Around a turntable, two ring-shaped rails keep jars from falling off. This part holds both rails at one point; each machine uses five, so 1,500 a year.

Datum: the middle of its foot, z up. It stands on an aluminium arm 8 mm thick with a 9 mm hole under the axis, reached only from below. The rails are 2 mm thick and 32 mm high, with their middles at z 95 and z 155. Their outer faces lie 8 mm from the post's axis, on the side toward the table, and each is held by an M4 countersunk screw that reaches 8.2 mm behind that face.

The disc's rim turns 17.5 mm from the axis at about z 76. A queue of jars pushes the upper rail outward with 40 N. Packers reach over the top all day, and the part is wiped daily with detergent.

I start from 20 mm bright bar in stainless 304, turn the ends, mill one flat, tap and polish.

The flat lies 8 mm from the axis, where the rails' outer faces are. It leaves a 12 mm wide seat and runs from the top down to z 60, below the lower rail. Two M4 holes, threaded 10 mm deep, take the 8.2 mm of screw. The post is 172 mm long and ends 1 mm above the upper rail, with a 1.5 mm chamfer for passing forearms.

The foot takes one M8 bolt from below, threaded 18 mm deep. A 40 N push at z 155 is 6.2 N m. Over the foot's 9.5 mm radius, inside its chamfer, this pulls the bolt with about 650 N, which an M8 holds easily. At the bored foot the bending stress is only about 8 MPa. The disc's rim clears the post's flat by 9.5 mm.

The model, in build123d:

```python
"""Post. The flat faces -x."""

from build123d import *

DISC_Z = 480  # entry height at its highest setting
RAIL_RISES = (18, 78)  # the rails' middles above the disc
POST_D, POST_L, POST_CHAMFER, POST_FLAT_CHAMFER = 20, 172, 1.5, 1
POST_FLAT, POST_FLAT_L = 8, 112  # the flat for the rails: from the axis, and down from the top
POST_SINK = 5.2  # clears the rail screws' heads
POST_RAIL_THREAD, POST_RAIL_DRILL = 10, 13  # M4
POST_FOOT_THREAD, POST_FOOT_DRILL = 18, 24  # M8
ARM_T = 8
DECK_DROP = 85  # from the disc's face to the deck
EDGE = 0.5
TAP_DRILL = {4: 3.3, 5: 4.2, 6: 5, 8: 6.8, 12: 10.2}
CLEAR = {4: 4.5, 5: 5.5, 6: 6.6, 8: 9}  # ISO 273
DECK_Z = DISC_Z - DECK_DROP
POST_Z = DECK_Z + ARM_T
POST_RAIL_ZS = [DISC_Z + rise - POST_Z for rise in RAIL_RISES]
UP = (Align.CENTER, Align.CENTER, Align.MIN)


def tapped_hole(d, thread, drill, mouth):
    """What drill, tap and countersink take from a blind hole, from z = 0 downward."""
    core = TAP_DRILL[d] / 2
    with BuildPart() as hole:
        with BuildSketch(Plane.XZ):
            Polygon((0, 0), (0, -drill - 0.6 * core), (core, -drill), (core, -thread), (d / 2, -thread), (d / 2, (d - mouth) / 2), (mouth / 2, 0), align=None)
        revolve(axis=Axis.Z)
    return hole.part


rail_hole = tapped_hole(4, POST_RAIL_THREAD, POST_RAIL_DRILL, POST_SINK)
foot_hole = tapped_hole(8, POST_FOOT_THREAD, POST_FOOT_DRILL, CLEAR[8])
with BuildPart() as post:
    Cylinder(POST_D / 2, POST_L, align=UP)
    chamfer(post.edges().sort_by(Axis.Z)[-1], POST_CHAMFER)
    chamfer(post.edges().sort_by(Axis.Z)[0], EDGE)
    with Locations((-POST_FLAT, 0, POST_L)):
        Box(POST_D, POST_D, POST_FLAT_L, align=(Align.MAX, Align.CENTER, Align.MAX), mode=Mode.SUBTRACT)
    with BuildSketch(Plane.XZ), Locations((-POST_FLAT, POST_L)):  # chamfer along the flat's upper edge
        RegularPolygon(POST_FLAT_CHAMFER, 4)
    extrude(amount=POST_D, both=True, mode=Mode.SUBTRACT)
    with Locations(*[Location((-POST_FLAT, 0, z), (0, -90, 0)) for z in POST_RAIL_ZS]):
        add(rail_hole, mode=Mode.SUBTRACT)
    add(foot_hole, rotation=(180, 0, 0), mode=Mode.SUBTRACT)

result = post.part
```
